Just ahead of each propeller of a model-sized work boat, a brass bearing boss hangs below the hull on a leg; 240 legs a year, always in fresh water. Take the datum on the shaft's axis at the middle of the boss, which is 8 mm across, 16 long and bored 4. Its wall may be grooved 1 mm deep for the leg. The axis falls aft by 5°. Above it, a pocket 16 mm long and 3.5 wide is open from 20.9 to 31.9 up, and is filled with epoxy once the shaft has found its line. The propeller pushes ahead with 9 N, and weed or handling may knock the boss sideways with about 10 N. The leg stands in the propeller's inflow, so it should be thin.

Brass solders to the brass boss and does not rust, and a flat leg can be laser-cut from 1.5 mm sheet with no further shaping than tumbled edges.

It is 14 mm long in the direction of flow and 1.5 mm thick, which leaves 1 mm all round in the pocket for lining up. Thrust bends it the strong way: 9 N x 21 mm over 49 mm³ is about 4 MPa. A 10 N knock bends it the weak way, 210 N mm over 5.25 mm³, or 40 MPa. That is acceptable for this brass; 1 mm sheet would see 90 MPa.

The foot is cut at 5°, so it sits flat in the boss's groove, 3 mm above the axis, while the leg stands upright. The top is square and reaches 29.9 mm above the axis, so 9 mm of leg is held in the epoxy.

CAD program (CadQuery, mm):

```python
"""Strut leg. The origin is the middle of its foot, 3 mm above the shaft's axis and 0.3 mm aft of the boss's middle; x points aft, y up, and z across the leg."""

import math
import cadquery as cq

SHAFT_X = 36
PROP_Y = 702
PROP_Z = 18.5
SHAFT_SLOPE = 5
STRUT_Z, STRUT_D, LEG, LEG_SEAT, LEG_TOP = (-26, -10), 8, (14, 1.5), 1, 50


def shaft_line(side):
    return cq.Location((side * SHAFT_X, PROP_Y, PROP_Z), (1, 0, 0), -90 - SHAFT_SLOPE)


LEG_FOOT = (shaft_line(1) * cq.Location((0, LEG_SEAT - STRUT_D / 2, sum(STRUT_Z) / 2))).toTuple()[0]

half, drop = LEG[0] / 2, LEG[0] / 2 * math.tan(math.radians(SHAFT_SLOPE))
result = (
    cq.Workplane("XY")
    .polyline([(-half, drop), (half, -drop), (half, LEG_TOP - LEG_FOOT[2]), (-half, LEG_TOP - LEG_FOOT[2])])
    .close()
    .extrude(LEG[1] / 2, both=True)
)
```
